- One of two equal side plates of a robot's forearm, which rocks on the elbow, carries the wrist in front and is driven by a tail behind.
- Datum: elbow axis at (0, 0), x towards the tail.
- Elbow: a pressed plain bush, 8 mm outside, turns on the axle.
- Wrist axis at (-154, 0): M3 screw, closely placed.
- Tail axis 54 mm from the elbow, 2 degrees below the x axis: M3 screw, closely placed.
- Spacers with M3 threads hold the two plates 10 mm apart, at both of those axes and at (-130, 0.5) and (-30.5, 4.5).
- Load: 2 N at the wrist plus the arm's own weight, 0.41 N m about the elbow. If the drive jams, 2 N m through the tail.
- Its weight hangs on the servos, so grams count.
- Indoors. Two per robot, 2,000 a year.

Light and flat are the two demands, so this is 2 mm aluminium 5052, laser cut, tumbled and anodised black. One shape serves both sides, because the bush can be pressed in from either face.

The plate is deepest round the elbow, where the moment peaks, and slims towards the wrist and tail. At the neck 30 mm behind the elbow it is 12.8 mm deep. If the drive jams and one plate takes it all, the neck sees 2000 x 24/54 = 890 N mm, or about 16 MPa, which 5052 bears easily.

That margin pays for three windows, which save about 3.5 g a plate. They leave 3 mm of metal round the bush, enough for a press fit. All their corners are rounded.

The bush seat is reamed to 8 mm and masked. Wrist and tail holes are 3.2 mm, since they set the link lengths; the two other spacer holes are 3.4 mm.

The part in CadQuery (millimetres):

```python
"""Forearm plate."""

from math import cos, radians, sin
import cadquery as cq

T = 2  # every plate
M3_HOLE = 3.4
M3_PIVOT_HOLE = 3.2  # close clearance: it sets the links' lengths
BUSH_D = 8
FORE_L = 154
TAIL_L, TAIL_DROOP = 54, 2


def polar(length, angle, start=(0, 0)):
    return start[0] + length * cos(radians(angle)), start[1] + length * sin(radians(angle))


FORE_OUTLINE = [(-163, 7, 8), (-163, -10.5, 8), (-100, -6.5, 400), (-18, -7, 60), (4, -10.5, 25), (24, -4, 40),
                (60, -8.5, 5.5), (60, 3.5, 5.5), (40, 4.5, 60), (5, 16.5, 15), (-70, 14, 500)]
FORE_WINDOWS = [[(-118, 0.5, 0.5), (-98, 1, 10), (-78, 9.5, 0.5), (-118, 6.5, 0.5)],
                [(-80, 1.5, 0.5), (-42.5, 2.5, 0.5), (-42.5, 9.5, 0.5), (-56, 9.5, 10)],
                [(-24.5, 0, 6), (-7.5, 0, 1), (-5, 7.5, 4), (7.5, 6.5, 1), (7.5, 13, 4), (-24.5, 11.5, 4)]]
FORE_POSTS = [(-130, 0.5), (-30.5, 4.5)]


def outline(corners):
    """A polygon with its own radius at each corner."""
    sketch = cq.Sketch().face(cq.Wire.makePolygon([c[:2] for c in corners], close=True))
    for x, y, radius in corners:
        if radius:
            sketch = sketch.vertices(cq.selectors.NearestToPointSelector((x, y, 0))).fillet(radius).reset()
    return sketch


FORE_TAIL = polar(TAIL_L, -TAIL_DROOP)

plate = cq.Workplane("XY").placeSketch(outline(FORE_OUTLINE)).extrude(T)
for window in FORE_WINDOWS:
    plate = plate.cut(cq.Workplane("XY").placeSketch(outline(window)).extrude(T))

result = (
    plate
    .pushPoints([(0, 0)]).circle(BUSH_D / 2).cutBlind(T)
    .pushPoints([(-FORE_L, 0), FORE_TAIL]).circle(M3_PIVOT_HOLE / 2).cutBlind(T)
    .pushPoints(FORE_POSTS).circle(M3_HOLE / 2).cutBlind(T)
)
```
